- Takes the return current from two leads at one end to three rectifier diodes in a power module. Allow 35 A in total.
- It lies on a 70 x 32 mm alumina ceramic, cooled from below and covered by silicone gel. Datum: the ceramic's centre, (x, y) in mm.
- Each diode sends four 0.4 mm wires, at 0.7 mm pitch, in the y direction. They land round x = -25.1, -15.7 and -6.3, all at y = -6.3.
- The leads' feet are centred at (-36.8, -7.6) and (-36.8, -11.4). Each takes three 0.5 mm wires at 0.8 mm pitch; a bond is 1.15 mm long.
- Copper up to 1200 V apart: above y = -4.0; right of x = -2.6; below y = -8.6 from x = -30.8 rightward; below y = -12.8 at left.
- A 0.3 mm copper foil covers the ceramic's back.
- 200,000 a year, without etching.

Three diodes in a row and two leads round the corner call for a bar with an arm at its left end.

The bar is 29.6 x 3 mm and centred on the line where the diode wires land. It ends 0.65 mm past the last wire. From the farthest diode to the leads is about 26 mm, so even if that diode carried all 35 A, the loss would be 35² x 0.0005 = 0.6 W, spread over cooled ceramic.

The arm is 2.4 mm wide and runs 4.2 mm below the bar. This puts copper opposite both leads, so their wires stay short and nearly straight. Its width takes a 1.15 mm bond with at least 0.3 mm to spare at each end.

Gaps of at least 0.8 mm to the copper round it hold the field to 1200 / 0.8 = 1.5 kV/mm in gel. The left edge stays 1 mm inside the ceramic's.

The track is blanked from 0.3 mm copper foil, equal to the back foil against bow, and bonded directly to the alumina.

The model, in build123d:

```python
"""Rectifier minus track."""

from math import atan2, cos, degrees, radians, tan
from build123d import *

PLATE_T = 3
SOLDER_T, FOIL_T, CERAMIC_T = 0.4, 0.3, 0.38
CHIP_T = 0.25  # every chip, with the solder under it
FOIL_Z = PLATE_T + SOLDER_T
CERAMIC_Z = FOIL_Z + FOIL_T
TRACK_Z = CERAMIC_Z + CERAMIC_T
CHIP_Z = TRACK_Z + FOIL_T
LEDGE_Z = 5.5
DECK_Z = 13
TIP_Z = 20.5
PLAY = 0.2
PLATE_L, PLATE_W, PLATE_R = 106.5, 40, 2  # corner radius
BOW_R, BOW_ANGLE = 2500, 0.8  # an arc as long as the substrate, and the slope of the straight ends
HOUSING_Z = 0.45  # how far those ends lift the housing
SCREW_PITCH = 93
SINK_D, SINK_ANGLE = 8.4, 82
TAIL_D = 7.2
GRID = 3.81
ROW_SEATS = 19
ROW_Y, END_X = 5.5 * GRID, 39.8
PIN_T, TIP_W, POINT_W, POINT_L = 0.8, 1.15, 0.8, 1.2
SHOULDER_W, SHOULDER_Z, SHOULDER_CHAMFER = 2.1, 15.7, 0.2
STOP_W, STOP_Z = 2.9, 12  # the lid lies on this widening
BLADE_W, BARB_L = 2.5, 1
BARBS = (2.75, 9.1), (2.85, 10.6)  # width and height: the lower bites 0.05 a side, the upper 0.05 more
NECK_W, NECK_H, BEND_R = 1.7, 2.2, 0.65
FOOT_W, FOOT_FROM, FOOT_TO = 3, 1.7, 4.3
IGBT, GATE_PAD, MOAT, GATE_OFF, EMITTER_OFF = (6, 6), 1.2, 0.1, 1.7, 0.8  # the emitter bonds keep off the guard rings at the rim
FAST_DIODE, BRAKE_DIODE, RECTIFIER = (3.4, 6), (3.2, 3.2), (5, 5)
THERMISTOR = (2, 1.25, 0.8)
CERAMIC_L, CERAMIC_W, MARGIN, GAP, TRACK_R = 70, 32, 1, 0.8, 0.3
JOINT_R = 2  # round corners spare the solder under the back foil
CU_X, CU_Y = CERAMIC_L / 2 - MARGIN, CERAMIC_W / 2 - MARGIN
LEG_X, LEG_PITCH = 4.4, 12
LEGS = [(LEG_X + i * LEG_PITCH, hand) for i, hand in enumerate((1, 1, -1))]  # the gates of leg W face the end pins
IGBT_OFF, DIODE_OFF, UPPER_Y, LOWER_Y = 2.1, 3.4, -5.5, 5
PHASE_PAD, PHASE_Y = (LEG_PITCH - GAP, 9), 4
OUTPUT_PAD, OUTPUT_Y = (LEG_PITCH - GAP, 3.4), -13.3
MAINS_X, MAINS_Y, MAINS_PITCH = -26.5, -11.8, 9.4
MAINS_PAD, MAINS_XS = (MAINS_PITCH - GAP, 6.4), [MAINS_X + i * MAINS_PITCH for i in range(3)]
PLUS_OFF, PLUS_Y, MINUS_OFF = -2.9, -0.8, 1.4
BRAKE_PAD, BRAKE_PAD_X = (15.4, 7.2), -18.1
BRAKE_X, BRAKE_Y, BRAKE_DIODE_AT = -14, 11.4, (-28.7, 9.5)
SENSOR_PAD, SENSOR_X, SENSOR_Y = (3, 2), 7.5 * GRID, 14
ARM_X, ARM_Y = -31.6, 12
MAINS_END, MAINS_HIGH = MAINS_X + MAINS_PAD[0] / 2, MAINS_Y + MAINS_PAD[1] / 2
N_END, N_LOW, N_HIGH, P_END, P_HIGH = -4.4, -7.8, -4.8, -6.8, 2.4
FEED_X, LINK_X, LINK_Y = -26.6, -2, 7
BAND_X, BAND_LOW, BAND_HIGH = -2.6, -10.8, -1.3
RETURN_X, RETURN_LOW, RETURN_HIGH = 24.3, 9.3, 12.2
TRACKS = {  # lugs of the mains and DC plus tracks reach round the arms to the corner pins
    "Mains track": [(-CU_X, -CU_Y), (MAINS_END, -CU_Y), (MAINS_END, MAINS_HIGH), (ARM_X + GAP, MAINS_HIGH),
                    (ARM_X + GAP, -ARM_Y - GAP), (-CU_X, -ARM_Y - GAP)],
    "Rectifier minus track": [(-CU_X, -ARM_Y), (ARM_X, -ARM_Y), (ARM_X, N_LOW), (N_END, N_LOW), (N_END, N_HIGH), (-CU_X, N_HIGH)],
    "Rectifier plus track": [(-CU_X, N_HIGH + GAP), (P_END, N_HIGH + GAP), (P_END, P_HIGH), (ARM_X, P_HIGH),
                             (ARM_X, ARM_Y), (-CU_X, ARM_Y)],
    "DC plus track": [(ARM_X + GAP, P_HIGH + GAP), (P_END + GAP, P_HIGH + GAP), (P_END + GAP, N_HIGH + GAP),
                      (BAND_X, N_HIGH + GAP), (BAND_X, BAND_LOW), (CU_X, BAND_LOW), (CU_X, BAND_HIGH), (LINK_X, BAND_HIGH),
                      (LINK_X, LINK_Y), (FEED_X, LINK_Y), (FEED_X, CU_Y), (-CU_X, CU_Y), (-CU_X, ARM_Y + GAP),
                      (ARM_X + GAP, ARM_Y + GAP)],
    "DC minus track": [(BRAKE_PAD_X + BRAKE_PAD[0] / 2 + GAP, LINK_Y + GAP), (LINK_X, LINK_Y + GAP), (LINK_X, RETURN_LOW),
                       (CU_X, RETURN_LOW), (CU_X, RETURN_HIGH), (RETURN_X, RETURN_HIGH), (RETURN_X, CU_Y),
                       (BRAKE_PAD_X + BRAKE_PAD[0] / 2 + GAP, CU_Y)],
}
GATE_D, CHIP_D, HEAVY_D, WIRE_GAP, BOND_SQUASH = 0.3, 0.4, 0.5, 0.3, 0.03
CUT_END, HEEL, HEEL_R = 1, 1.3, 1.5  # in wire diameters: behind a bond's middle, before it, and the heel's radius
CROWN = 0.2  # radius of a loop's peak, as a part of its span
BOND_X, BOND_Y, ARM_BOND_Y, LUG_BOND_Y, W_BOND = CU_X - 1.4, CU_Y - 1.2, ARM_Y - 1.4, CU_Y - 1, (32.9, -13)
FOOT_RISE = HOUSING_Z + LEDGE_Z + PIN_T - CHIP_Z
STITCH_SPAN = 7
LOOPS = {  # the wire; then each loop's span, its rise from bond to bond, and the place and height of its peak
    "Chip wire": (CHIP_D, [(5.5, -CHIP_T, 3, 1.6)]),
    "Long chip wire": (HEAVY_D, [(9, -CHIP_T, 5, 2.4)]),
    "Stitch wire": (CHIP_D, [(STITCH_SPAN, CHIP_T, 3, 2), (6, -CHIP_T, 3.3, 1.7)]),
    "Pin wire": (HEAVY_D, [(4.2, FOOT_RISE, 2.2, 3.4)]),
    "Long pin wire": (HEAVY_D, [(6.8, FOOT_RISE, 3.8, 3.4)]),
    # Gate wires climb at nearly 60 degrees, so that they leave the chip well inside the gate pad
    "Gate wire": (GATE_D, [(5.3, FOOT_RISE - CHIP_T, 2.5, 3.4)]),
    "Upper gate wire": (GATE_D, [(12.6, FOOT_RISE - CHIP_T, 2.4, 3.2)]),
    "Long gate wire": (GATE_D, [(13.6, FOOT_RISE - CHIP_T, 2.4, 3.2)]),
}


def level(z):
    return Plane.XY.offset(z)


def down_from(z):
    return -level(z)


def seat(side, step):
    """A pin's place on the grid, its foot pointing inward."""
    x, y = (step - ROW_SEATS // 2) * GRID, step * GRID
    at, turn = {"near": ((x, -ROW_Y), 0), "far": ((x, ROW_Y), 180), "left": ((-END_X, y), -90), "right": ((END_X, y), 90)}[side]
    return Pos(*at) * Rot(Z=turn)


PINOUT = {  # what each pin is for
    "near": {"L1": 0, "L2": 3, "L3": 6, "GU+": 9, "U": 10, "GV+": 13, "V": 14},
    "right": {"W": -3, "GW+": -2, "GW-": 2, "E": 3},
    "far": {"T2": 17, "T1": 16, "GV-": 11, "GU-": 10, "DC-": 9, "GB": 6, "B": 3, "DC+": 0},
    "left": {"P1": 3, "P2": 2, "N1": -2, "N2": -3},
}
PINS = {name: seat(side, step) for side, row in PINOUT.items() for name, step in row.items()}
SCREWS = [Rot(Z=turn) * Pos(SCREW_PITCH / 2, 0) for turn in (0, 180)]
HOUSING = Pos(Z=HOUSING_Z)
MAINS = ["Mains track-1", "Mains pad-1", "Mains pad-2"]


def blade_edge():
    """Half width and height of the pin's upright, from neck to point."""
    edge = [(NECK_W, LEDGE_Z + NECK_H), (BLADE_W, LEDGE_Z + NECK_H)]
    for width, z in BARBS:
        edge += [(BLADE_W, z - BARB_L), (width, z - BARB_L / 2), (width, z), (BLADE_W, z)]
    edge += [(BLADE_W, STOP_Z), (STOP_W, STOP_Z), (STOP_W, DECK_Z), (SHOULDER_W, DECK_Z),
             (SHOULDER_W, SHOULDER_Z - SHOULDER_CHAMFER), (SHOULDER_W - 2 * SHOULDER_CHAMFER, SHOULDER_Z),
             (TIP_W, SHOULDER_Z), (TIP_W, TIP_Z - POINT_L), (POINT_W, TIP_Z)]
    return [(w / 2, z - LEDGE_Z) for w, z in edge]


def make_pin():
    with BuildPart() as pin:
        with BuildSketch(Plane.XZ):
            Polygon(*blade_edge(), *[(-x, z) for x, z in reversed(blade_edge())], align=None)
        extrude(amount=PIN_T / 2, both=True)
        with BuildLine(Plane.YZ):
            FilletPolyline((0, NECK_H), (0, PIN_T / 2), (FOOT_FROM, PIN_T / 2), radius=BEND_R + PIN_T / 2)
        with BuildSketch(level(NECK_H)):
            Rectangle(NECK_W, PIN_T)
        sweep()
        with Locations((0, FOOT_FROM)):
            Box(FOOT_W, FOOT_TO - FOOT_FROM, PIN_T, align=(Align.CENTER, Align.MIN, Align.MIN))
    return pin.part


def make_baseplate():
    slope = radians(BOW_ANGLE)
    apex = PLATE_T + BOW_R - BOW_R / cos(slope)  # where the top faces of the straight ends would meet
    with BuildPart() as plate:
        with BuildSketch(Plane.XZ):
            with BuildLine():
                ends = []
                for depth in 0, PLATE_T:
                    corners = [(x, apex - depth / cos(slope) + abs(x) * tan(slope)) for x in (-PLATE_L, 0, PLATE_L)]
                    FilletPolyline(*corners, radius=BOW_R + depth)
                    ends.append(corners[::2])
                for end in zip(*ends):
                    Line(*end)
            make_face()
        extrude(amount=PLATE_W, both=True)
        with BuildSketch(level(-PLATE_T)):
            RectangleRounded(PLATE_L, PLATE_W, PLATE_R)
        extrude(amount=3 * PLATE_T, mode=Mode.INTERSECT)
        with Locations(down_from(apex - PLATE_T + SCREW_PITCH / 2 * tan(slope) - PLAY)), Locations(*SCREWS):
            CounterSinkHole((TAIL_D + PLAY) / 2, sink_radius(-PLAY), counter_sink_angle=SINK_ANGLE)
    return plate.part


def sink_radius(z):
    """The countersink's radius so far above the baseplate's underside."""
    return SINK_D / 2 - z * tan(radians(SINK_ANGLE / 2))


def make_pad(length, width, thickness=FOIL_T, radius=TRACK_R):
    with BuildPart() as pad:
        with BuildSketch():
            RectangleRounded(length, width, radius)
        extrude(amount=thickness)
    return pad.part


def make_solder():  # as melted between the bowed baseplate and the back foil
    plate = make_baseplate()
    with BuildPart() as solder:
        with BuildSketch(down_from(FOIL_Z)):
            RectangleRounded(2 * CU_X, 2 * CU_Y, JOINT_R)
        extrude(amount=2 * SOLDER_T)
        add(plate, mode=Mode.SUBTRACT)
    return solder.part


def make_track(name):  # pads and tracks are blanked and set out by a stencil, not etched after bonding
    with BuildPart() as track:
        with BuildSketch() as shape:
            Polygon(*TRACKS[name], align=None)
            fillet(shape.vertices(), TRACK_R)
        extrude(amount=FOIL_T)
    return track.part


def make_ceramic():
    return make_pad(CERAMIC_L, CERAMIC_W, CERAMIC_T)


def make_chip(length, width, thickness=CHIP_T, gate=False):
    with BuildPart() as chip:
        with BuildSketch():
            Rectangle(length, width)
        extrude(amount=thickness)
        if gate:  # a moat parts the gate pad from the emitter metal
            with BuildSketch(level(thickness)), Locations((-GATE_OFF, 0)):
                Rectangle(GATE_PAD + 2 * MOAT, GATE_PAD + 2 * MOAT)
                Rectangle(GATE_PAD, GATE_PAD, mode=Mode.SUBTRACT)
            extrude(amount=-thickness / 5, mode=Mode.SUBTRACT)
    return chip.part


def make_wire(name):
    """A wire as the wedge bonder lays it from the spool: bond, loop, bond, cut."""
    diameter, loops = LOOPS[name]
    x, z, heel, end = 0, diameter / 2, HEEL * diameter, CUT_END * diameter
    corners, radii = [(-end, z)], []
    for span, rise, peak_at, peak in loops:
        corners += [(x + heel, z), (x + peak_at, z + peak), (x + span - heel, z + rise)]
        radii += [HEEL_R * diameter, CROWN * span, HEEL_R * diameter]
        x, z = x + span, z + rise
    with BuildPart() as wire:
        with BuildLine(Plane.XZ):
            FilletPolyline(*corners, (x + end, z), radius=radii)
        with BuildSketch(Plane.YZ.offset(-end)), Locations((0, diameter / 2)):
            Circle(diameter / 2)
        sweep()
    return wire.part


def wiring():
    """For each kind of wire: the place of every copy, and the copies that it is bonded to."""
    wires = {name: [] for name in LOOPS}

    def bond(kind, ends, start, heading, count, z=CHIP_Z + CHIP_T):
        """Parallel wires, from a first bond at start."""
        pitch = LOOPS[kind][0] + WIRE_GAP
        for i in range(count):
            wires[kind].append((Pos(*start, z - BOND_SQUASH) * Rot(Z=heading) * Pos(0, (i - (count - 1) / 2) * pitch), ends))

    def to_pin(pin, copy, count=3, kind="Pin wire", start=None, z=CHIP_Z):
        """Wires to a pin's foot, from start or else from the nearest edge of the substrate."""
        foot = (PINS[pin] * Pos(0, (FOOT_FROM + FOOT_TO) / 2)).position
        x, y = start or (max(-BOND_X, min(foot.X, BOND_X)), max(-BOND_Y, min(foot.Y, BOND_Y)))
        ends = [copy, f"Pin-{list(PINS).index(pin) + 1}"]
        bond(kind, ends, (x, y), degrees(atan2(foot.Y - y, foot.X - x)), count, z)

    for n, (x, pad) in enumerate(zip(MAINS_XS, MAINS), 1):  # rectifier
        bond("Long chip wire", [f"Rectifier diode-{n}", pad], (x + PLUS_OFF, PLUS_Y), -90, 3)
        bond("Chip wire", [f"Rectifier diode-{n + 3}", "Rectifier minus track-1"], (x + MINUS_OFF, MAINS_Y), 90, 4)
    to_pin("L1", MAINS[0], start=(-BOND_X, -LUG_BOND_Y))
    to_pin("L2", MAINS[1], kind="Long pin wire", start=(MAINS_XS[1] + PLUS_OFF, MAINS_Y))
    to_pin("L3", MAINS[2], start=(MAINS_XS[2] + PLUS_OFF, -BOND_Y))
    for n, y in (1, ARM_BOND_Y), (2, 2 * GRID):
        to_pin(f"P{n}", "Rectifier plus track-1", start=(-BOND_X, y))
        to_pin(f"N{3 - n}", "Rectifier minus track-1", start=(-BOND_X, -y))
        to_pin(f"T{n}", f"Sensor pad-{n}", 1)
    for n, (phase, (x, hand)) in enumerate(zip("UVW", LEGS), 1):  # inverter
        for chip, off, count in ("IGBT", EMITTER_OFF - IGBT_OFF, 4), ("Fast diode", DIODE_OFF, 3):
            ends = [f"Output pad-{n}", f"{chip}-{n}", f"Phase pad-{n}"]
            bond("Stitch wire", ends, (x + hand * off, UPPER_Y - STITCH_SPAN), 90, count, z=CHIP_Z)
            bond("Chip wire", [f"{chip}-{n + 3}", "DC minus track-1"], (x + hand * off, LOWER_Y), 90, count)
        for sign, k, y, to_row in ("+", n, UPPER_Y, "Upper gate wire"), ("-", n + 3, LOWER_Y, "Long gate wire"):
            kind = to_row if hand > 0 else "Gate wire"
            to_pin(f"G{phase}{sign}", f"IGBT-{k}", 1, kind, (x - hand * (IGBT_OFF + GATE_OFF), y), CHIP_Z + CHIP_T)
        to_pin(phase, f"Output pad-{n}", start=None if hand > 0 else W_BOND)
    to_pin("DC+", "DC plus track-1", start=(-BOND_X, LUG_BOND_Y))
    to_pin("DC-", "DC minus track-1")
    to_pin("E", "DC minus track-1", 1)
    bond("Chip wire", ["IGBT-7", "DC minus track-1"], (BRAKE_X, BRAKE_Y - EMITTER_OFF), 0, 4)  # brake chopper
    bond("Chip wire", ["Brake diode-1", "Brake pad-1"], BRAKE_DIODE_AT, 0, 2)
    to_pin("GB", "IGBT-7", 1, "Gate wire", (BRAKE_X, BRAKE_Y + GATE_OFF), CHIP_Z + CHIP_T)
    to_pin("B", "Brake pad-1")
    return wires


WIRES = wiring()


def pattern():
    """The copper on the ceramic: each piece and its places."""
    return {
        **{name: (make_track(name), [Pos(Z=TRACK_Z)]) for name in TRACKS},
        "Mains pad": (make_pad(*MAINS_PAD), [Pos(x, MAINS_Y, TRACK_Z) for x in MAINS_XS[1:]]),
        "Phase pad": (make_pad(*PHASE_PAD), [Pos(x, PHASE_Y, TRACK_Z) for x, _ in LEGS]),
        "Output pad": (make_pad(*OUTPUT_PAD), [Pos(x, OUTPUT_Y, TRACK_Z) for x, _ in LEGS]),
        "Brake pad": (make_pad(*BRAKE_PAD), [Pos(BRAKE_PAD_X, BRAKE_Y, TRACK_Z)]),
        "Sensor pad": (make_pad(*SENSOR_PAD), [Pos(SENSOR_X + side * GRID / 2, SENSOR_Y, TRACK_Z) for side in (-1, 1)]),
    }


def circuit():
    """Every copy that the gel covers, in its place, by the name of its piece."""
    rows = (UPPER_Y, LOWER_Y)
    igbts = [Pos(x - hand * IGBT_OFF, y, CHIP_Z) * Rot(Z=90 - 90 * hand) for y in rows for x, hand in LEGS]
    bridge = [Pos(x + off, y, CHIP_Z) for off, y in ((PLUS_OFF, PLUS_Y), (MINUS_OFF, MAINS_Y)) for x in MAINS_XS]
    pieces = {
        "Solder preform": (make_solder(), [Pos()]),
        "Back foil": (make_pad(2 * CU_X, 2 * CU_Y, radius=JOINT_R), [Pos(Z=FOIL_Z)]),
        "Ceramic": (make_ceramic(), [Pos(Z=CERAMIC_Z)]),
        **pattern(),
        "IGBT": (make_chip(*IGBT, gate=True), igbts + [Pos(BRAKE_X, BRAKE_Y, CHIP_Z) * Rot(Z=-90)]),
        "Fast diode": (make_chip(*FAST_DIODE), [Pos(x + hand * DIODE_OFF, y, CHIP_Z) for y in rows for x, hand in LEGS]),
        "Brake diode": (make_chip(*BRAKE_DIODE), [Pos(*BRAKE_DIODE_AT, CHIP_Z)]),
        "Rectifier diode": (make_chip(*RECTIFIER), bridge),
        "Thermistor": (make_chip(*THERMISTOR), [Pos(SENSOR_X, SENSOR_Y, CHIP_Z)]),
        "Pin": (make_pin(), [HOUSING * Pos(Z=LEDGE_Z) * place for place in PINS.values()]),
        **{name: (make_wire(name), [place for place, _ in WIRES[name]]) for name in LOOPS},
    }
    return {name: [place * piece for place in places] for name, (piece, places) in pieces.items()}


inside = circuit()

result = [*inside['Rectifier minus track']][0]
```
